A camera 68 mm wide, with 4 mm chamfers along its edges, rests on this piece between two 15 mm rods and must slide along them for balance, then stay put. From the middle of the camera's base, the rods' centres lie 44 mm to each side and 8 mm higher; the base has a 3/8-16 and a 1/4-20 thread on the centre line, 20 mm apart along the rods. Camera and lens weigh up to 150 N in a jerk, in any direction including straight along the rods, and ten pieces a year work outdoors.

Since the rods lie beside the camera and slightly above its base, the bridge is a shallow trough: a floor under the camera and a clamp at each side. It is milled from a 6061 block.

The cheeks stand 0.3 mm off the camera, so it can twist by only about 0.9° on its screws before they are tight. The 4.2 mm radius at the trough's corners fits below the camera's chamfers.

The floor is 8 mm thick and 38 mm long, enough for both threads with 10 and 7 mm holes. Taking the whole 150 N at mid-span, 88 mm gives 3.3 N m. Beside the holes 21 mm of length remains, so the stress is about 15 MPa.

Each rod bore is split by a 1.5 mm slit and closed by an M4 screw from below. At 2 kN a screw and a friction of 0.1, the two clamps hold about 800 N, well above the 150 N when the lens points straight down.

CAD program (CadQuery, mm):

```python
"""Base bridge. y points up, and the middle of the camera's base lies at x = 0, y = -72; z runs along the rods toward the lens, from the bridge's rear face."""

import cadquery as cq

CLEAR = {2: 2.4, 2.5: 2.9, 3: 3.4, 4: 4.5, 5: 5.5}
LEAD = 0.5  # lead-in of the rod bores
SLIT = 1.5
ROD_D = 15
ROD_X = 44
ROD_Z = 64
CLAMP_H = 22
CLAMP_EAR = 16
CLAMP_SCREW = 11.5
BASE_BRIDGE_L = 38
BRIDGE_T = 8
TRIPOD_SCREWS = [(9.525, 1.588, -8), (6.35, 1.27, 12)]  # 3/8-16 and 1/4-20 UNC: diameter, pitch, place
CAMERA_W = 68
CAMERA_BASE = -72


def rod_clamps(body, y, length):
    """Bores, slits and pinch screws for the rods at this height; each screw comes from below."""
    slit_x = ROD_X + CLAMP_EAR / 2 + 1
    screw_x = ROD_X + CLAMP_SCREW
    slits = (
        cq.Workplane("XY")
        .pushPoints([(slit_x, y), (-slit_x, y)])
        .box(CLAMP_EAR + 2, SLIT, length, centered=(True, True, False))
    )
    return (
        body.copyWorkplane(cq.Workplane("XY", origin=(0, 0, length)))
        .pushPoints([(ROD_X, y), (-ROD_X, y)])
        .cskHole(ROD_D, ROD_D + 2 * LEAD, 90)
        .cut(slits)
        .copyWorkplane(cq.Workplane("XZ", origin=(0, y - CLAMP_H / 2, 0)))
        .pushPoints([(screw_x, length / 2), (-screw_x, length / 2)])
        .cboreHole(4, CLEAR[4], CLAMP_H / 2, CLAMP_H)
    )


wide, cheek, low = ROD_X + CLAMP_EAR, CAMERA_W / 2 + 0.3, -ROD_Z - CLAMP_H / 2
half = [(cheek + 2, CAMERA_BASE - BRIDGE_T), (cheek + 7, low), (wide, low), (wide, low + CLAMP_H), (cheek, low + CLAMP_H), (cheek, CAMERA_BASE)]

# the hollow corners, under the clamps and beside the camera's base, are rounded
part = (
    cq.Workplane("XY")
    .polyline(half + [(-x, y) for x, y in half[::-1]])
    .close()
    .extrude(BASE_BRIDGE_L)
    .edges("|Z")
    .filter(lambda e: abs(e.Center().x) < wide - 1 and low - 1 < e.Center().y < CAMERA_BASE + 1)
    .fillet(4.2)
)
for d, pitch, y in TRIPOD_SCREWS:
    part = (
        part.copyWorkplane(cq.Workplane("XZ", origin=(0, CAMERA_BASE - BRIDGE_T, 0)))
        .pushPoints([(0, BASE_BRIDGE_L / 2 - y)])
        .hole(round(d + 0.6), BRIDGE_T)
    )
part = rod_clamps(part, -ROD_Z, BASE_BRIDGE_L)

result = part
```
